This shell forms the top and rear of a round robot vacuum cleaner. From the floor under the centre, +y forward, it stands on a chassis rim at z 19, radius 158.2 mm behind and 146.2 in front, and on six towers topping at z 52 at (±66, 118), (±133, −26) and (±82, −108). A bin 139 mm wide, y −117 to 36, drops in from above. A 280 mm top disc lies at z 72; behind y 60 it is a lid, swinging 103° on 3.6 mm pins at y 80, x ±100; ahead of that it is a fixed panel, held by screws from below at (±40, 118), (±86, 67) and (±114, 67). A 100 × 32 mm key board lies at y 60, z 62. Air from a 460 mm² fan outlet leaves rearward, through a duct that tops at z 63.5 and is held down by this shell. A 12.6 mm wide jack, 44° behind the right side, reaches z 34.2. In front a bumper moves back 4 mm and 3 mm to either side. Its tongues pass through the front wall at z 19.5 to 21.5, and its three sensor boards, 31 mm wide and up to z 56, need openings there: one dead ahead and one 22° ahead of each side. A foot may press with 400 N. We need 60,000 a year.

A deep shell with a finished face that a foot may load calls for a tough plastic: ABS, injection moulded, with 2 mm walls.

The largest hole in the deck is the one for the bin. Its well therefore runs from the deck down to the rim as a box, notched from below for the fan and its lead, and stiffens the deck round the hole. It leaves 0.8 mm round the bin, and a 1.5 mm bevel at the mouth guides the bin in.

The exhaust has 121 oval holes of 4.6 × 3 mm. That is 121 × 10.8 = 1,310 mm², nearly three times the fan's outlet, so the grille doesn't throttle it. All holes run straight back, although the wall is round, so that one slide forms them.

Six bosses hang from the deck to the towers and take screws from below, so no head shows on top. Collars set the key board's height, and half-round grooves in the deck's top carry the lid's hinge pins.

The part in FreeCAD (millimetres):

```python
"""Upper housing."""

import math
import FreeCAD as App
import Part
from FreeCAD import Vector

SIDES = (1, -1)  # right, left
WALL = 2
DRAFT, LEAD_IN = 0.75, 0.35
CLEAR = 2.9
BODY_R, FOOT_R = 157.5, 158.2  # rear wall at the shoulder and at the split
DECK_R, SKIRT_R = 145.5, 146.2  # front wall, behind the bumper
SPLIT_Z = 19
SHOULDER_Z, DECK_Z, TOP_Z = 71, 72, 76
CEILING_Z = DECK_Z - WALL
RIM_R = (141, 147.5, 150.5)  # foot of the slope, inner and outer edge of the flat
MITRE = 30  # ends of the rear wall and of the bumper
BODY_END_Y = -2
SCOOP_Y, SCOOP_D = -132.5, 28
SCOOP_Z, SCOOP_END_Y = 69.5, -134  # it runs on under the lid, for a fingertip
TOWERS, TOWER_Z = [(66, 118), (133, -26), (82, -108)], 52  # the six housing screws
GRILLE_Z, GRILLE_ROWS, GRILLE_LONGEST = 43.5, 7, 19
GRILLE_STEP, GRILLE_PITCH = 4.5, 3.45  # between rows in mm, along a row in degrees
GRILLE_HOLE, GRILLE_DEPTH = (4.6, 3), 0.6  # the holes all run along y, for one side core
GRILLE_FIELD, GRILLE_BEVEL = (89, 71.5, 16.5), (1, 0.5)  # half width at the middle and at the edge, half height; width and depth
JACK_ANGLE = -44
JACK_W = 13
JACK_TOP_Z = 34.5
SEAM_Y, SEAM_GAP = 60, 0.8
HINGE_X = 100
HINGE_Y = 80
HINGE_PIN_D = 3.6
HINGE_W = 14
HINGE_T = 6.4
GUSSET_Y = 25
MAGNET_D, MAGNET_H, CATCH_Y = 6, 2, -126  # lid catch
PANEL_SCREWS, CUP_Z = [(40, 118), (HINGE_X - 14, 67), (HINGE_X + 14, 67)], 66
BUTTON_PITCH = 38
BUTTON_BOARD_Z = 62
BUTTON_SCREWS = [(x, y) for x in (-32, 32) for y in (-11.6, 11.6)]
BUMPER_TRAVEL = 4
BUMPER_SHIFT = 3
BUMPER_Z = 19.5
WINDOW_ANGLES = (22, 90, 158)
WINDOW_Z = 49.5
IR_BOARD = (31, 21)
END_TONGUE_Y = 12
DUST_LIP_X = 84
BIN_X, BIN_Y, BIN_CORNER, BIN_LEAD_IN = 69.5, (-117, 36), 14, 1.5
WELL_GAP = 0.8
FAN_Y = -94
FAN_Z = 16
FAN_H = 24
DUCT_Y = -137.5
DUCT_Z = 63.5

X, Y, Z = Vector(1, 0, 0), Vector(0, 1, 0), Vector(0, 0, 1)


def polar(r, angle):
    return r * math.cos(math.radians(angle)), r * math.sin(math.radians(angle))


def pairs(points):
    """Each point on the right side and on the left."""
    return [(side * x, y) for x, y in points for side in SIDES]


TONGUE_Z = BUMPER_Z + WALL
WELL_X, WELL_Y, WELL_CORNER = BIN_X + WELL_GAP, (BIN_Y[0] - WELL_GAP, BIN_Y[1] + WELL_GAP), BIN_CORNER + WELL_GAP
CRANK_R = HINGE_Y - SEAM_Y + SEAM_GAP / 2  # inside of the hinge arm, clear of the front panel's edge
GUSSET_X = [HINGE_X + side * (HINGE_W / 2 - 1.5) for side in SIDES]


def narrowing(z0, z1, draft):
    return abs(z1 - z0) * math.tan(math.radians(draft))


def outline(corners, u=X, v=Y, origin=Vector(0, 0, 0)):
    """A closed wire in the plane of u and v; a corner's third value is its radius."""
    points = [origin + u * corner[0] + v * corner[1] for corner in corners]
    bends = []
    for i, corner in enumerate(corners):
        point = points[i]
        if len(corner) == 3:
            radius = corner[2]
            back = (points[i - 1] - point).normalize()
            ahead = (points[(i + 1) % len(points)] - point).normalize()
            half = back.getAngle(ahead) / 2
            reach = radius / math.tan(half)
            middle = point + (back + ahead).normalize() * (radius / math.sin(half) - radius)
            bends.append((point + back * reach, middle, point + ahead * reach))
        else:
            bends.append((point, None, point))
    edges = []
    for i, (start, middle, end) in enumerate(bends):
        edges.append(Part.LineSegment(bends[i - 1][2], start).toShape())
        if middle is not None:
            edges.append(Part.Arc(start, middle, end).toShape())
    return Part.Wire(edges)


def pad(x0, x1, y0, y1, z0, z1, corner=0, draft=DRAFT):
    """A block at its full size at z0, narrowing by the draft toward z1."""
    wires = []
    for z, inset in ((z0, 0), (z1, narrowing(z0, z1, draft))):
        a, b, c, d = x0 + inset, x1 - inset, y0 + inset, y1 - inset
        corners = [(a, c), (b, c), (b, d), (a, d)]
        if corner:
            corners = [(x, y, corner - inset) for x, y in corners]
        wires.append(outline(corners, origin=Vector(0, 0, z)))
    return Part.makeLoft(wires, True, True)


def centred(length, width, z0, z1, at=(0, 0), corner=0):
    return pad(at[0] - length / 2, at[0] + length / 2, at[1] - width / 2, at[1] + width / 2, z0, z1, corner)


def discs(d, points, z0, z1, draft=DRAFT):
    """Round solids at their full size at z0, narrowing by the draft toward z1."""
    height, way = abs(z1 - z0), Vector(0, 0, math.copysign(1, z1 - z0))
    if not draft:
        return [Part.makeCylinder(d / 2, height, Vector(x, y, z0), way) for x, y in points]
    end_r = d / 2 - narrowing(z0, z1, draft)
    return [Part.makeCone(d / 2, end_r, height, Vector(x, y, z0), way) for x, y in points]


def both(solids):
    """Solids of the right side together with their mirror images."""
    return solids + [solid.mirror(Vector(0, 0, 0), X) for solid in solids]


def spun(*corners):
    """A profile (r, z) revolved about z; its seam lies on +y."""
    return Part.Face(outline(corners, Y, Z)).revolve(Vector(0, 0, 0), Z, 360)


def facing(angle, r):
    """A frame at radius r whose x is tangential and whose -y points outward."""
    return App.Placement(Vector(*polar(r, angle), 0), App.Rotation(Z, angle + 90)).toMatrix()


def behind_mitre(end_y, inset, z):
    """All that lies behind the slanted ends of the rear wall."""
    rise, y = math.tan(math.radians(MITRE)), end_y - inset / math.cos(math.radians(MITRE))
    inner, outer = (BODY_R - 22, y + 22 * rise), (BODY_R + 12, y - 12 * rise)
    corners = [inner, outer, (outer[0], -180), (-outer[0], -180), (-outer[0], outer[1]), (-inner[0], inner[1])]
    return outline(corners, origin=Vector(0, 0, z))


def round_body(rear, front, inset, z0, z1):
    """The full profile behind the mitres and the smaller one, which the bumper covers, in front."""
    ends = [behind_mitre(BODY_END_Y, inset, z0), behind_mitre(BODY_END_Y, inset + narrowing(z0, z1, DRAFT), z1)]
    body = spun(*rear).common(Part.makeLoft(ends, True, True))
    return body.fuse(spun(*front)).removeSplitter()


def front_band(r0, r1, half_width, z0, z1):
    outer = discs(2 * r1, [(0, 0)], z0, z1)[0]
    inner = discs(2 * r0, [(0, 0)], z0, z1, -DRAFT)[0]
    return outer.cut(inner).common(pad(-half_width, half_width, 0, 2 * r1, z0, z1))


def tongue_ways(z0, z1):
    """Where the bumper strip's dust lip and tongues pass through the body's wall."""
    band = front_band(141.5, 149, DUST_LIP_X + BUMPER_SHIFT, z0, z1)
    return [band] + both([pad(139, 148, END_TONGUE_Y - BUMPER_TRAVEL - 0.6, 29, z0, z1)])


def housing_skin():
    rear = [(0, SPLIT_Z), (FOOT_R, SPLIT_Z), (BODY_R, SHOULDER_Z), (RIM_R[2], TOP_Z), (RIM_R[1], TOP_Z), (RIM_R[0], DECK_Z), (0, DECK_Z)]
    return round_body(rear, [(0, SPLIT_Z), (SKIRT_R, SPLIT_Z), (DECK_R, DECK_Z), (0, DECK_Z)], 0, SPLIT_Z, TOP_Z + 1)


def housing_room(wall=WALL):
    top, deck = TOP_Z - wall, DECK_Z - wall
    rear = [(0, SPLIT_Z), (FOOT_R - wall, SPLIT_Z), (BODY_R - wall, SHOULDER_Z - wall / 2, 1.5), (RIM_R[2] - 0.3 * wall, top, 1.5), (RIM_R[1] + 0.3 * wall, top, 1.5), (RIM_R[0] + 0.3 * wall, deck), (0, deck)]
    return round_body(rear, [(0, SPLIT_Z), (SKIRT_R - wall, SPLIT_Z), (DECK_R - wall, deck, 1), (0, deck)], wall, SPLIT_Z, TOP_Z + 1)


def rearward(wire, y0=-122, y1=-165):
    """A wire in (x, z) at y0, filled and extruded through the rear wall."""
    return Part.Face(wire).extrude(Vector(0, y1 - y0, 0))


def grille_field(y=-122):
    wide, narrow, high = GRILLE_FIELD
    right = [(narrow, GRILLE_Z - high, 2), (wide, GRILLE_Z, 2), (narrow, GRILLE_Z + high, 2)]
    return outline(right + [(-x, z, r) for x, z, r in right[::-1]], X, Z, Vector(0, y, 0))


def grille_holes(y=-122):
    holes = []
    for row in range(-(GRILLE_ROWS // 2), GRILLE_ROWS // 2 + 1):
        count = GRILLE_LONGEST - abs(row)
        for k in range(count):
            x = polar(BODY_R, 90 + GRILLE_PITCH * (k - (count - 1) / 2))[0]
            centre = Vector(x, y, GRILLE_Z + row * GRILLE_STEP)
            ellipse = Part.Ellipse(centre + X * (GRILLE_HOLE[0] / 2), centre + Z * (GRILLE_HOLE[1] / 2), centre)
            holes.append(Part.Wire([ellipse.toShape()]))
    return holes


def rear_wall_cone(depth):
    return spun((0, SPLIT_Z), (FOOT_R - depth, SPLIT_Z), (BODY_R - depth, SHOULDER_Z), (0, SHOULDER_Z))


def bin_well(z0, z1, outset=0, draft=DRAFT):
    return pad(-WELL_X - outset, WELL_X + outset, WELL_Y[0] - outset, WELL_Y[1] + outset, z0, z1, WELL_CORNER + outset, draft)


def scoop_dish(depth=0):
    """The scoop's floor falls away under the edge of the lid."""
    cone = discs(SCOOP_D - 0.4 + depth, [(0, SCOOP_Y)], DECK_Z - depth, SCOOP_Z - depth, 70)[0]
    return cone.common(pad(-SCOOP_D, SCOOP_D, -BODY_R, SCOOP_END_Y + depth, DECK_Z, SCOOP_Z - WALL, draft=3))


def housing_notches():
    """Open toward the split: for the jack, the bumper's tongues and sensor boards, the fan and its lead."""
    cuts = [centred(JACK_W + 0.2, 10, SPLIT_Z, JACK_TOP_Z).transformed(facing(JACK_ANGLE, BODY_R))]
    cuts += tongue_ways(SPLIT_Z, TONGUE_Z + 1)
    cuts += [centred(IR_BOARD[0] + 12, 12, SPLIT_Z, WINDOW_Z + 8).transformed(facing(angle, DECK_R - 1)) for angle in WINDOW_ANGLES]
    cuts.append(pad(-46, 46, WELL_Y[0] - 5, WELL_Y[0] + 3, SPLIT_Z, FAN_Z + FAN_H + 1))
    cuts.append(pad(-WELL_X - 4, -WELL_X + 3, FAN_Y - 4, FAN_Y + 4, SPLIT_Z, SPLIT_Z + 9))
    return cuts


def hinge_slots(z0, z1, draft):
    """For the arms, and slits for their gussets, too narrow for a finger."""
    half, rear = HINGE_W / 2 + 0.4, HINGE_Y - CRANK_R - HINGE_T - 2.2
    slits = [pad(x - 1.3, x + 1.3, GUSSET_Y - 1, rear + 1, z0, z1, draft=draft) for x in GUSSET_X]
    return both([pad(HINGE_X - half, HINGE_X + half, rear, HINGE_Y + 5, z0, z1, draft=draft)] + slits)


def hinge_pins(d, length):
    return [Part.makeCylinder(d / 2, length, Vector(side * HINGE_X - length / 2, HINGE_Y, DECK_Z), X) for side in SIDES]


room = housing_room().cut(discs(SCOOP_D + 2 * WALL, [(0, SCOOP_Y)], CEILING_Z, TOP_Z, 0))
room = room.cut(scoop_dish(WALL))
housing = housing_skin().cut(room)
housing = housing.cut(discs(SCOOP_D + 0.6, [(0, SCOOP_Y)], TOP_Z + 1, DECK_Z, 4))
housing = housing.cut(scoop_dish()).removeSplitter()

# exhaust grille
housing = housing.cut(rearward(grille_field()).cut(rear_wall_cone(GRILLE_DEPTH)))
wall = next(face for face in housing.Faces if isinstance(face.Surface, Part.Cone) and len(face.Wires) > 1)
# makeChamfer lays its first size on the first face of an edge, so the wall leads the shell
housing = Part.Solid(Part.Shell([wall] + [face for face in housing.Faces if not face.isSame(wall)]))
rim = [e for e in housing.Faces[0].Edges if e.BoundBox.ZMin > SPLIT_Z + 2 and e.BoundBox.ZMax < SHOULDER_Z - 2]
housing = housing.makeChamfer(*GRILLE_BEVEL, rim)
housing = housing.cut([rearward(hole) for hole in grille_holes()])

# bin well
housing = housing.fuse(bin_well(CEILING_Z, SPLIT_Z, WALL)).removeSplitter()
housing = housing.cut(bin_well(DECK_Z, SPLIT_Z))
housing = housing.cut(bin_well(DECK_Z, DECK_Z - BIN_LEAD_IN - 0.1, BIN_LEAD_IN, 45))
housing = housing.cut(housing_notches())

# screw bosses, ribs, and the two ribs that hold the exhaust duct down
towers = pairs(TOWERS)
added = discs(6.2 + (CEILING_Z - TOWER_Z) / 50, towers, CEILING_Z, TOWER_Z, 0.6)
added += both([pad(18, 19.3, DUCT_Y - 2.5, WELL_Y[0] - 1.5, CEILING_Z, DUCT_Z)])
for y in (-60, -84):
    added += both([pad(WELL_X + 1.8, 108, y - 0.6, y + 0.6, CEILING_Z, CEILING_Z - 5)])
added.append(centred(120, 1.2, CEILING_Z, CEILING_Z - 4, (0, 98)))
housing = housing.fuse(added).removeSplitter()
housing = housing.cut(discs(2.3 + 0.08, towers, TOWER_Z, CEILING_Z, 0.55))
housing = housing.cut(discs(2.3 + 0.7, towers, TOWER_Z, TOWER_Z + 0.5, 35))

# seats of the front panel, the hinge, the buttons and the catch
screws = pairs(PANEL_SCREWS)
collars = [(x, SEAM_Y + y) for x, y in BUTTON_SCREWS]
added = both([pad(HINGE_X - HINGE_W / 2 - 2, HINGE_X + HINGE_W / 2 + 2, HINGE_Y - CRANK_R - HINGE_T, HINGE_Y + 6.5, CEILING_Z, CUP_Z)])
added += both([centred(HINGE_W + 12, 7, CEILING_Z, CEILING_Z - 1.8, (HINGE_X, HINGE_Y), 1)])
added += discs(10, screws, CEILING_Z, CUP_Z - WALL)
added += discs(8.6, collars, CEILING_Z, BUTTON_BOARD_Z)
added += discs(MAGNET_D + 3.4, [(0, CATCH_Y)], CEILING_Z, CEILING_Z - 1.4)
housing = housing.fuse(added).removeSplitter()
housing = housing.cut(discs(6.4, screws, DECK_Z, CUP_Z))
housing = housing.cut(discs(CLEAR, screws, CUP_Z, CUP_Z - WALL, 0))
housing = housing.cut(hinge_pins(HINGE_PIN_D + 0.2, HINGE_W + 8.6))
housing = housing.cut(hinge_slots(DECK_Z, CUP_Z - 1, 0.6))
housing = housing.cut(discs(5.8, collars, DECK_Z, BUTTON_BOARD_Z))
housing = housing.cut(discs(24, [(0, SEAM_Y)], DECK_Z, CEILING_Z, 0))
housing = housing.cut(discs(9, pairs([(BUTTON_PITCH, SEAM_Y)]), DECK_Z, CEILING_Z, 0))
housing = housing.cut(discs(MAGNET_D + 0.1, [(0, CATCH_Y)], DECK_Z, DECK_Z - MAGNET_H, 0))
housing = housing.cut(discs(MAGNET_D + 0.1 + 2 * LEAD_IN, [(0, CATCH_Y)], DECK_Z, DECK_Z - LEAD_IN - 0.1, 45))

result = housing.removeSplitter()
Part.show(result)
```
